Under each motor of a farm drone hangs a controller board that needs a housing below it. The housing also carries a spray atomiser. Origin: motor axis and arm axis; x outward, z up.
- Casting above: underside at z 0.5, 56 mm wide at x -58 and 104 mm wide from x -30 to 21. M3 threads face down at (4, ±41.5).
- Arm sleeve: radius 23.3, entering at x -58.
- Nose shell: its skirt runs round the front. At its lower edge, z -21, its inside is 52.9 mm either side of centre and has a 50.9 mm front radius about x 33; at z 0.5 both are 0.6 mm less. Its feet, at (57, ±33), z -8, take screws from below.
- Board: at z -2, from x -22 to 73.5, with parts beneath. It is stepped to clear the screws: y ±35 up to x 11, ±45.5 from there to x 47.5, and ±25 beyond.
- Side lamps shine out at x -22 to 16, z -17 to 0, through lenses 47 x 28 mm on flat sides.
- Atomiser: 81 g, with landings at 3 g; top face at z -62, 12 mm spigot, M3 threads at (0, ±11).
- Rain must not collect. 12,000 a year.

The load is small: 81 g at a 3 g landing is 2.4 N. The housing is therefore a thin shell, and polycarbonate takes knocks from stones and handling. It is injection-moulded with 2 mm walls and opens upward, so the core draws straight out.

The upper band follows the casting at the rear and the nose shell in front, with 1.5° of draft. Below z -25.5 the sides slope in to a floor of 48 x 46 mm at z -62, which carries the atomiser.

The screws go in from below. Deep wells of 6.6 mm bring their heads up to within 2 mm of the faces they clamp, so short screws serve. Each well runs inside a 10 mm column, which keeps the housing closed round it.

The arm's notch and both lamp windows break the upper rim, so the core can form them without slides. The floor has a 12.2 mm hole for the spigot, two screw holes and a 3 mm drain.

CAD program (build123d, mm):

```python
"""Pod bowl."""

import math
from build123d import *

RIGHT = (1, 0, 0)
CLEAR = {3: 3.4, 4: 4.5, 5: 5.5, 6: 6.4}
THIN = 2


def about_x(half):
    """Points, and their mirror images across the x axis."""
    return [*half, *[(p[0], -p[1], *p[2:]) for p in reversed(half)]]


def lean(height, draft):
    return abs(height) * math.tan(math.radians(draft))


SPLIT = 0.5  # height of the rim, where it meets the casting
SLEEVE_R = 23.3
BOWL_SCREWS, NOSE_SCREWS, NOSE_FOOT = about_x([(4, -41.5)]), about_x([(57, -33)]), -8
BOWL_PLAN = about_x([(-58, -28, 8), (-30, -52, 14), (83, -52, 50)])
BOWL_BAND = -25.5
BOWL_ROWS = [(-45, about_x([(-48, -22, 8), (-24, -43, 14), (54, -43, 41)])),
             (-62, about_x([(-24, -10, 8), (-11, -23, 12), (24, -23, 21)]))]
LENS_X = -3
WINDOW_L = 38
WINDOW_LOW = -17
ATOMISER_SCREWS = about_x([(0, -11)])
BOWL_DRAIN = (-19, 0)


def outline(corners, z=0, inset=0, plane=Plane.XY):
    """A sketch of an anticlockwise polygon with rounded corners, drawn in by inset."""
    arcs = []
    for k, corner in enumerate(corners):
        here = Vector(*corner[:2])
        come = (here - Vector(*corners[k - 1][:2])).normalized()
        go = (Vector(*corners[(k + 1) % len(corners)][:2]) - here).normalized()
        turn = math.atan2(come.cross(go).Z, come.dot(go))
        inward = Vector(-come.Y - go.Y, come.X + go.X).normalized()
        here += inward * inset / math.cos(turn / 2)
        r = max(corner[2] - math.copysign(1, turn) * inset, 0.4) if corner[2:] else 0
        reach = r * math.tan(abs(turn) / 2)
        arcs.append((here - come * reach, here + inward * math.copysign(r / math.cos(turn / 2) - r, turn), here + go * reach))
    with BuildSketch(plane.offset(z)) as sketch:
        with BuildLine():
            for k, arc in enumerate(arcs):
                if (arcs[k - 1][2] - arc[0]).length > 1e-6:
                    Line(arcs[k - 1][2], arc[0])
                if (arc[0] - arc[2]).length > 1e-6:
                    ThreePointArc(*arc)
        make_face()
    return sketch.sketch


def prism(corners, z0, z1, draft=0, inset=0, mode=Mode.ADD, plane=Plane.XY):
    """An outline drawn from z0 to z1; with draft it narrows toward z1."""
    if draft:
        return loft([outline(corners, z0, inset, plane), outline(corners, z1, inset + lean(z1 - z0, draft), plane)], ruled=True, mode=mode)
    return extrude(outline(corners, z0, inset, plane), z1 - z0, dir=plane.z_dir, mode=mode)


def pegs(spots, z0, z1, d, draft=0, mode=Mode.ADD):
    """Round bosses, d across at z0; with draft they narrow toward z1."""
    ends = (d / 2, d / 2 - lean(z1 - z0, draft))[::1 if z1 > z0 else -1]
    with Locations(*[(x, y, (z0 + z1) / 2) for x, y in spots]):
        return Cone(*ends, abs(z1 - z0), mode=mode) if draft else Cylinder(d / 2, abs(z1 - z0), mode=mode)


def holes(spots, z0, z1, d, draft=0):
    return pegs(spots, z0, z1, d, draft, Mode.SUBTRACT)


def rod(at, along, d, length, mode=Mode.ADD):
    with BuildSketch(Plane(at, z_dir=along)) as section:
        Circle(d / 2)
    return extrude(section.sketch, length, mode=mode)


CENTRE = [(0, 0)]
CUT = Mode.SUBTRACT


def bowl_form(inset):
    (waist, waist_plan), (low, low_plan) = BOWL_ROWS
    with BuildPart() as form:
        loft([outline(BOWL_PLAN, SPLIT, inset), outline(BOWL_PLAN, BOWL_BAND + inset / 2, inset + lean(BOWL_BAND - SPLIT, 1.5)),
              outline(waist_plan, waist + inset / 2, inset), outline(low_plan, low + inset, inset * 0.45)], ruled=True)
    return form.part


def bowl_wells():
    """The hollows that the screw heads sink into."""
    with BuildPart() as wells:
        pegs(BOWL_SCREWS, SPLIT - THIN, BOWL_ROWS[-1][0], 6.6, -0.6)
        pegs(NOSE_SCREWS, NOSE_FOOT - THIN, BOWL_ROWS[-1][0], 6.6, -0.6)
    return wells.part


def lamp_window(play=0.0):
    low, half = WINDOW_LOW + play, WINDOW_L / 2 - play
    return [(LENS_X - half + 1.2, low, 2), (LENS_X + half - 1.2, low, 2), (LENS_X + half, SPLIT - play), (LENS_X - half, SPLIT - play)]


low = BOWL_ROWS[-1][0]
with BuildPart() as bowl:
    add(bowl_form(0))
    with BuildPart(mode=CUT):
        add(bowl_form(THIN))
        holes(BOWL_SCREWS, SPLIT, low, 10, -0.6)
        holes(NOSE_SCREWS, NOSE_FOOT, low, 10, -0.6)
    add(bowl_wells(), mode=CUT)
    holes(BOWL_SCREWS + NOSE_SCREWS, NOSE_FOOT - 3, 1, CLEAR[3])
    holes(ATOMISER_SCREWS, low, low + 3, CLEAR[3])
    holes(CENTRE, low, low + 3, 12.2)
    holes([BOWL_DRAIN], low, low + THIN, 3)
    rod((-62, 0, 0), RIGHT, 2 * SLEEVE_R + 0.8, 10, CUT)
    prism(lamp_window(), 48, 55, mode=CUT, plane=Plane.XZ)
    prism(lamp_window(), -48, -55, mode=CUT, plane=Plane.XZ)

result = bowl.part
```
